We need the window that a depth camera and a time-of-flight stair sensor look through, both in infrared. It closes a crescent-shaped opening in the robot's front shell.

Datum: the shell's vertical axis, z from the floor, front at −y. The shell there is a cylinder of 207 mm outer radius, 3 mm thick. The opening is cut straight along y and is 146 mm wide across its tips, before these are rounded by 3 mm. Its foot is at z = 397, its tips at 442 and its crown at 458. The chin has a 64 mm radius, the flanks 180 mm.

The camera's front is 90 mm wide, centred on x = 0, and stands at y = −195, between z = 425 and 451. A soft rubber baffle round the stair sensor presses on the window's inner face near z = 410, and will be shaped to suit it.

The outside should lie flush, since staff wipe it daily. Nothing may show from outside that holds it. 3,000 a year.

Infrared must pass and cleaning cloths must not catch, so this is a moulded pane of infrared-clear PC whose outside follows the shell's 207 mm radius.

The pane is 2 mm thick, which puts its inner face at radius 205, 5 to 10 mm ahead of the camera. A 2 mm rim runs back through the shell's opening and ends in a 2 mm lip, which reaches 2.7 mm beyond the rim all round. The lip is bonded behind the shell, with 0.1 mm left for adhesive, so nothing shows outside. Pane, rim and lip have one thickness, so they cool alike and the optical face doesn't sink.

Along chin, flanks and crown the pane leaves a gap of about 0.3 to 0.5 mm in the opening, which 1° of draft along y widens toward the outside. The hidden lip also takes the gate. The crown needs the narrow gap and the bonded lip as much as the other edges do: at a slit of 2.5 to 3 mm a cloth would catch, and drops and lint would get in above the camera and the stair sensor, onto an inner face that staff can't wipe.

The part in FreeCAD (millimetres):

```python
"""Crescent window. Flush with the shell's outside; its lip is bonded behind the shell all round. Pane, rim and lip have one thickness."""

import math

import FreeCAD as App
import Part
from FreeCAD import Vector

WALL = 3  # moulded shells
BOND = 0.1
DRAFT = 1
SILL_Z, BIB_R = 603, 207
CRESCENT_W, CRESCENT_R, CRESCENT_FLANK_R = 146, 64, 180
CRESCENT_Z = (397, 442, 458)  # its foot, tips and crown
PANE = 2  # the crescent's even wall


def crescent_outline(grow=0, z=0):
    """A round chin and two flanks, under a shallow crown."""
    foot, tips, crown = CRESCENT_Z
    crown_r = (CRESCENT_W ** 2 / 4 + (crown - tips) ** 2) / (2 * (crown - tips))
    chin_c = Vector(0, foot + CRESCENT_R, z)
    crown_c = Vector(0, crown - crown_r, z)
    end = math.radians(-55)
    flank_c = chin_c - Vector(math.cos(end), math.sin(end), 0) * (CRESCENT_FLANK_R - CRESCENT_R)

    # the tip's rounding touches the flank and the crown from inside
    tip_r = 3
    to_flank = flank_c - crown_c
    d = to_flank.Length
    r0, r1 = crown_r - tip_r, CRESCENT_FLANK_R - tip_r
    along = (r0 ** 2 - r1 ** 2 + d ** 2) / (2 * d)
    across = math.sqrt(r0 ** 2 - along ** 2)
    u = to_flank * (1 / d)
    tip_c = crown_c + u * along + Vector(u.y, -u.x, 0) * across
    a = math.degrees(math.atan2(tip_c.y - flank_c.y, tip_c.x - flank_c.x))
    b = math.degrees(math.atan2(tip_c.y - crown_c.y, tip_c.x - crown_c.x))

    arcs = [
        (CRESCENT_R, chin_c, -125, -55),
        (CRESCENT_FLANK_R, flank_c, -55, a),
        (tip_r, tip_c, a, b),
        (crown_r, crown_c, b, 180 - b),
        (tip_r, Vector(-tip_c.x, tip_c.y, z), 180 - b, 180 - a),
        (CRESCENT_FLANK_R, Vector(-flank_c.x, flank_c.y, z), 180 - a, 235),
    ]
    return Part.Wire([Part.makeCircle(r + grow, c, Vector(0, 0, 1), start, stop) for r, c, start, stop in arcs])


def crescent_layer(grow, r0, r1):
    """The crescent's outline between two radii, with draft."""
    ring = Part.makeCylinder(r1, SILL_Z).cut(Part.makeCylinder(r0, SILL_Z))
    amount = 21
    shrink = amount * math.tan(math.radians(DRAFT))
    crescent = Part.makeLoft([crescent_outline(grow), crescent_outline(grow - shrink, amount)], True, True)
    # stand it upright, looking toward the front
    crescent.Placement = App.Placement(Vector(0, 20 - BIB_R, 0), App.Rotation(Vector(1, 0, 0), 90))
    return ring.common(crescent)


inner = BIB_R - WALL - BOND
window = crescent_layer(-0.2, inner - PANE, BIB_R)
window = window.fuse(crescent_layer(2.5, inner - PANE, inner)).removeSplitter()
window = window.cut(crescent_layer(-0.2 - PANE, inner - 2 * PANE, BIB_R - PANE)).removeSplitter()

result = window
Part.show(result)
```
